The back of our scanner is closed by two covers that meet at x = 0. Yours is the right one, and all cooling air comes in through it. Origin in the scanner's middle, y to the rear, z up.

The skin is a flat oval sleeve, 440 × 80 mm outside, 2 mm sheet. Seen from above, its rear edge runs from (0, 92) and (75, 92) over (122, 0) to (180, 14) and straight on to the side; its corners at x = 75 and 122 are rounded to a radius of 12 mm. Your cover goes on from there and ends by y = 120.

A beam inside has its rear edge at y = 78, with M3 threads at x = 40 and 110, z = -26. A 40 mm fan at x = 0, z = 1 blows backward; its outlet face is at y = 86, and its air must not mix with the intake. The processor sits round (91, 18). Total heat is 71 W. The workshop is dusty, so the intake needs a filter that can be changed. 100 a year.

Curved flanks, an air duct and a filter frame in one shell would need a costly mould for 100 pieces a year. Printed in PA12 powder it needs none, and undercuts cost nothing. The wall is 4.5 mm on the flat faces, about 3 mm where the flanks slope most and 2.25 mm in the lap; the outside is painted.

The cover continues the sleeve's oval, tapers and closes at y = 105. A lap of 8 mm slides inside the sleeve with 0.25 mm of play. Two bosses reach forward to the beam's edge, so the M3 screws clamp them straight against metal and don't bend the shell; their heads sit deep in 6.5 mm wells.

Half of a rectangular duct, which the other cover completes, begins 1 mm behind the fan and leads to the outlet slots. It is 46 × 42 mm inside and the fan 40 × 40 mm, so with plain walls 3 mm at each side and 1 mm above and below would stand open, 3.3 cm² against the outlet's 11 cm², and warm air would blow back into the scanner. So the duct's front end has a rim, 2 mm thick, that reaches in to an opening of 38 × 38 mm and covers the edge of the fan's frame. A strip of soft foam, 4 mm wide and 2 mm thick, is stuck on the rim's front round the opening, and the fan's frame squeezes it to 1 mm. Without it the gap would still leave 1.5 cm² open; with a much smaller gap the rim could touch the fan before the bosses reach the beam. The other cover's designer is asked for the same rim and strip in that half.

Twelve slots, 38 × 5 mm, lie behind the processor and give about 22 cm². Inside them a frame holds a 94 × 42 × 5 mm felt mat under a 1.5 mm lip, so it is tucked in and pulled out by hand once the cover is off.

The model, in CadQuery:

```python
"""Right rear cover. All the cooling air comes in here, through the filter and over the processor."""

import cadquery as cq

CLEARANCE = {3: 3.4, 4: 4.5, 5: 5.5, 6: 6.6, 8: 9}
SCANNER_L, SCANNER_D, SCANNER_H = 440, 210, 80
SLEEVE_T = 2
RIM_T = 3
FRONT_Y = RIM_T - SCANNER_D / 2
SLEEVE_EDGE = [(75, 92), (122, 0), (180, 14)]  # rear edge of the black sleeve, from the middle outward
SLEEVE_CORNER = 12
SLEEVE_SEAM_X = 150  # the sleeve's corners nearer the middle than this are rounded
COVER_ROWS = [(14, 440, 80), (35, 430, 80), (60, 398, 80), (80, 362, 80), (93, 332, 80)]  # y, length, height
COVER_BACK = [(99, 316, 76), (103, 302, 68), (105, 288, 56)]
COVER_WALL = 4.5
COVER_LAP = 8
COVER_SCREWS_X = (40, 110)
VENT_PITCH, VENT_W, VENT_H, OUTLET_VENTS, INLET_VENTS, INLET_AT = 7.5, 5, 38, 6, 12, (84, 3)
FILTER, FILTER_WALL, FILTER_LIP = (94, 42, 5), 2, 1.5  # a mat behind the inlet, and the frame that it is tucked into
DUCT_W, DUCT_H, DUCT_WALL, DUCT_GAP = 46, 42, 2, 1  # from the fan to the outlet; a foam strip fills the gap
DUCT_MOUTH = 38  # opening in the rim that covers the edge of the fan's frame
CAMERA_W = 40
PROJECTOR_Y = (-62, 36)
SINK_L = 30
FAN_W = 40
FAN_T = 20
BEAM_TOP = -CAMERA_W / 2
BEAM_T = 12
BEAM_OUTLINE = [(66, -74), (66, -46), (196, -46), (196, 4), (138, 4), (138, 78)]  # right half


def stadium(y, length, height):
    """A section of the scanner, square to the way it looks."""
    return cq.Workplane("XZ", origin=(0, y, 0)).slot2D(length, height)


def both_sides(half):
    """A plan that is symmetric about x = 0, from its right half."""
    return [*half, *[(-x, y) for x, y in half[::-1]]]


def sleeve_plan(grow):
    """The black sleeve seen from above."""
    points = both_sides([(SCANNER_L, FRONT_Y), (SCANNER_L, SLEEVE_EDGE[-1][1]), *SLEEVE_EDGE[::-1]])
    plan = cq.Wire.makePolygon([(x, y, -SCANNER_H) for x, y in points], close=True)
    corners = [corner for corner in plan.Vertices() if abs(corner.X) < SLEEVE_SEAM_X]
    outline = plan.fillet2D(SLEEVE_CORNER, corners).offset2D(grow, "intersection")[0]
    return cq.Workplane("XY", origin=(0, 0, -SCANNER_H)).add(outline).toPending()


def cover_body(inset):
    """Both rear covers as one body: tapering flanks and a rounded back."""
    back = [(y - inset * (k + 1) / len(COVER_BACK), length, height) for k, (y, length, height) in enumerate(COVER_BACK)]

    def section(row):
        y, length, height = row
        return stadium(y, length - 2 * inset, height - 2 * inset)

    def loft(rows):
        return cq.Workplane(obj=cq.Solid.makeLoft([section(row).val() for row in rows]))

    return section(COVER_ROWS[0]).extrude(30).union(loft(COVER_ROWS)).union(loft([COVER_ROWS[-1], *back]))


BEAM_BACK = BEAM_OUTLINE[-1][1]
BEAM_MID = BEAM_TOP - BEAM_T / 2
COVER_SEAT = BEAM_BACK + 6
FAN_Y, FAN_Z = PROJECTOR_Y[1] + SINK_L, BEAM_TOP + 1 + FAN_W / 2


def vents(x, z, count):
    """A row of slots in the covers' back."""
    return (
        cq.Workplane("XZ", origin=(x, SCANNER_D / 2 + 1, z))
        .rarray(VENT_PITCH, 1, count, 1)
        .slot2D(VENT_H, VENT_W, 90)
        .extrude(COVER_WALL + 3)
    )


def cover_shell():
    """The covers before they are parted: a lap that slides into the sleeve, screw bosses, and the fan's duct with its outlet."""
    back = SCANNER_D / 2
    screws = [(side * x, BEAM_MID) for x in COVER_SCREWS_X for side in (-1, 1)]

    def at_screws(y, diameter, depth):
        return cq.Workplane("XZ", origin=(0, y, 0)).pushPoints(screws).circle(diameter / 2).extrude(depth)

    under_sleeve = (
        sleeve_plan(0.3)
        .extrude(2 * SCANNER_H)
        .cut(
            stadium(FRONT_Y - 1, SCANNER_L - 2 * SLEEVE_T - 0.5, SCANNER_H - 2 * SLEEVE_T - 0.5)
            .extrude(-(SCANNER_D + 2))
        )
    )
    duct = (
        cq.Workplane("XZ", origin=(0, back - COVER_WALL / 2, FAN_Z))
        .rect(DUCT_W + 2 * DUCT_WALL, DUCT_H + 2 * DUCT_WALL)
        .rect(DUCT_W, DUCT_H)
        .extrude(back - COVER_WALL / 2 - FAN_Y - FAN_T - DUCT_GAP)
    )
    # a rim at the duct's front end, which keeps warm air from blowing back past the fan
    duct_rim = (
        cq.Workplane("XZ", origin=(0, FAN_Y + FAN_T + DUCT_GAP + DUCT_WALL, FAN_Z))
        .rect(DUCT_W + DUCT_WALL, DUCT_H + DUCT_WALL)
        .rect(DUCT_MOUTH, DUCT_MOUTH)
        .extrude(DUCT_WALL)
    )
    return (
        cover_body(0)
        .cut(cover_body(COVER_WALL))
        .cut(under_sleeve)
        .cut(sleeve_plan(-COVER_LAP).extrude(2 * SCANNER_H))
        .union(at_screws(back - 3.5, 11, back - BEAM_BACK - 3.5))
        .cut(at_screws(back, 6.5, back - COVER_SEAT))
        .cut(at_screws(back, CLEARANCE[3], back - BEAM_BACK))
        .union(duct)
        .union(duct_rim)
        .cut(vents(0, FAN_Z, OUTLET_VENTS))
    )


def filter_box(length, width, thickness, start=0):
    """A block behind the inlet, from the inside of the covers' back forward."""
    return (
        cq.Workplane("XZ", origin=(INLET_AT[0], SCANNER_D / 2 - COVER_WALL - start, INLET_AT[1]))
        .rect(length, width)
        .extrude(thickness)
    )


length, width, thickness = FILTER
right_side = cq.Workplane("XY", origin=(0.15, 0, 0)).box(
    SCANNER_L, 2 * SCANNER_D, 2 * SCANNER_H, centered=(False, True, True)
)

result = (
    cover_shell()
    .intersect(right_side)
    .union(filter_box(length + 2 * FILTER_WALL, width + 2 * FILTER_WALL, 1 + thickness + FILTER_LIP, start=-1))
    .cut(filter_box(length, width, thickness))
    .cut(filter_box(length - 2 * FILTER_LIP, width - 2 * FILTER_LIP, thickness + FILTER_LIP))
    .cut(vents(*INLET_AT, INLET_VENTS))
)
```
